A washer is needed on the front of a small gear's oval cam, 1,500 a year. It lies between the cam's flat face and a circlip on the 11 mm hub that passes through. It has to stop a ball bearing from walking forward off the cam. The bearing's inner ring lies 0.1 mm behind the cam's face and reaches radii of 10.3 to 10.8 mm round the oval. The bearing's outer ring turns at another speed and comes in to a radius of 12.67 mm, so it must not be touched. Cam and hub turn together at 3,500 rpm, but shift sideways against each other by up to 0.1 mm. Axial thrust is estimated at 25 N, in grease. Between the cam's face and the circlip there is 1.15 mm, for the washer and its end play together.

The cam rubs sideways on this washer a little every turn, so I make it of phosphor bronze, turned and then lapped flat.

The outside is 24.2 mm, a radius of 12.1. That covers the inner ring all round the oval, by 1.3 mm at its widest point, and leaves 0.57 mm to the outer ring where the oval is narrowest, or about 0.4 mm with cam and washer shifted apart. The bearing can move forward 0.1 mm and then meets the washer, or 0.25 mm if the washer has moved up against the circlip. Even then it stands only 0.15 mm past the cam's face and is still on its seat.

The bore is 11.1 mm, an easy fit on the hub. One millimetre of thickness is plenty, since the thrust spreads over roughly 190 mm² of cam face, about 0.13 MPa. It leaves 0.15 mm of end play under the circlip. The front outer edge has a 0.2 mm chamfer. The face toward the cam stays flat to its rim.

The part in CadQuery (millimetres):

```python
"""Thrust washer L. Lies between circlip and cam, and shuts the bearing in on its seat."""

import cadquery as cq

WASHER_T, WASHER_CHAMFER = 1, 0.2
BREAK = 0.1  # a broken edge
hub_d = 11
washer_d = 24.2

bore = hub_d + BREAK

# z = 0 on the cam's face
washer = (
    cq.Workplane("XY")
    .circle(washer_d / 2)
    .extrude(WASHER_T)
    .faces(">Z")
    .edges()
    .chamfer(WASHER_CHAMFER)
    .faces(">Z")
    .workplane()
    .hole(bore)
)

result = washer
```
